Five sloping bars keep stones out of a thruster under a river boat. This part ties their upper ends together and holds them to the hull's flat bottom.

Datum: the middle of the row, y across the boat.
- Bars: aluminium, 2 mm thick, at y = 0, ±18.5 and ±37. Each ends in a level edge 26 mm long fore and aft, with a tab 12 mm long and 2.5 high in its middle.
- The bars must be joined to it for good, with nothing standing proud against the hull.
- Hull: a skin of ASA plastic, 3.5 mm thick, with M5 threads at y = ±72. Above each thread a girder runs fore and aft; between the two girders nothing stiffens the skin.

Worst load: the loaded boat, 64 kg, settles on one bar. Half of that, about 315 N, arrives here and pushes up towards the hull. Always in fresh water, with grit. We need 40 a year.

The hull's skin lies right behind this part, but it is soft plastic and gives between the girders, so the strip carries most of an upward push across 144 mm. On the middle bar, 315 N bends it with 315 x 144 / 4 = 11,340 N mm. The part is a flat strip of aluminium 5052-H32, which welds to the bars, laser cut from 6 mm sheet.

This bending sets the thickness. Across a slot 23.6 mm of the strip's width is left, and in a 3 mm strip the stress there would be 320 MPa if the skin takes nothing, or about 210 MPa if it takes a third. The sheet yields at 193 MPa, and at about 90 MPa beside a weld. At 6 mm the stress is 80 MPa without any help from the skin.

The bars' designer is asked to end the bars 3 mm lower, at z = 110, with upper tabs 5.5 mm high instead of 2.5, in the same place. As the bars slope, these tabs stand 3.8 mm forward of the middle of the level ends. The slots are drawn to suit, and the hull's threads stay where they are.

Each bar's tab stands in a slot of 12.4 x 2.4 mm, which gives 0.2 mm of play all round. The slots hold the pitch, so the bars need no welding jig for spacing. A 5.5 mm tab ends 0.5 mm below the upper face. That hollow takes a plug weld, which is dressed flush so that the strip lies flat on the hull.

The strip is 36 mm wide, and reaches past the bars' level ends by 8.8 mm forward and 1.2 mm aft. It is 164 mm long, which puts 10 mm beyond each screw centre. The screw holes are 6 mm for M5, to take up the hull's tolerance. Screws of M5 x 12 reach 6 mm into the hull's threads. Corners are rounded to 10 mm. It is anodised after welding.

CAD program (CadQuery, mm):

```python
"""Grille. The head that ties the bars; its ends are screwed to the hull under the girders. The middle of the row lies at x = -210.1, y = 0, and the upper face, against the hull, at z = 116."""

import math
import cadquery as cq

KEEL_Z = 116
SHEET = 2
PLATE = 3
M5_CLEAR = 5.5
SKID_T = 6
GUARD_X = (-90, 60)
GUARD_FLANGE = 20
GUARD_SCREW_Y = 72
GRILLE_BARS, GRILLE_PITCH, GRILLE_ANGLE, BAR_DEPTH = 5, 18.5, 38, 16  # bars of sheet, edge on to the stream: they cover 9 % of the guard's mouth
BAR_TAB, TAB_PLAY, GRILLE_HEAD = (12, 2.5), 0.2, 36
HEAD_T = 6  # the bars' upper tabs must become 5.5 high to suit; 2.5 holds for their lower ones
SIDES = (-1, 1)  # port, starboard


def sin(a):
    return math.sin(math.radians(a))


def tan(a):
    return math.tan(math.radians(a))


BAR_FOOT, BAR_HEAD, BAR_CUT = SKID_T + PLATE, KEEL_Z - HEAD_T / 2, BAR_DEPTH / sin(GRILLE_ANGLE)  # heights of a bar's foot and of the head's mid-plane, and the length of a bar's level ends
BAR_FOOT_X = GUARD_X[0] + BAR_CUT / 2
BAR_HEAD_X = BAR_FOOT_X - (BAR_HEAD - BAR_FOOT) / tan(GRILLE_ANGLE)
BAR_Y = [GRILLE_PITCH * (k - (GRILLE_BARS - 1) / 2) for k in range(GRILLE_BARS)]


grille = (
    cq.Workplane("XY", origin=(BAR_HEAD_X, 0, KEEL_Z - HEAD_T))
    .rect(GRILLE_HEAD, 2 * GUARD_SCREW_Y + GUARD_FLANGE)
    .extrude(HEAD_T)
    .edges("|Z")
    .fillet(10)
    .pushPoints([(0, y) for y in BAR_Y])
    .rect(BAR_TAB[0] + 2 * TAB_PLAY, SHEET + 2 * TAB_PLAY)
    .cutBlind(HEAD_T)
    .pushPoints([(0, s * GUARD_SCREW_Y) for s in SIDES])
    .circle((M5_CLEAR + 0.5) / 2)
    .cutBlind(HEAD_T)
)

result = grille
```
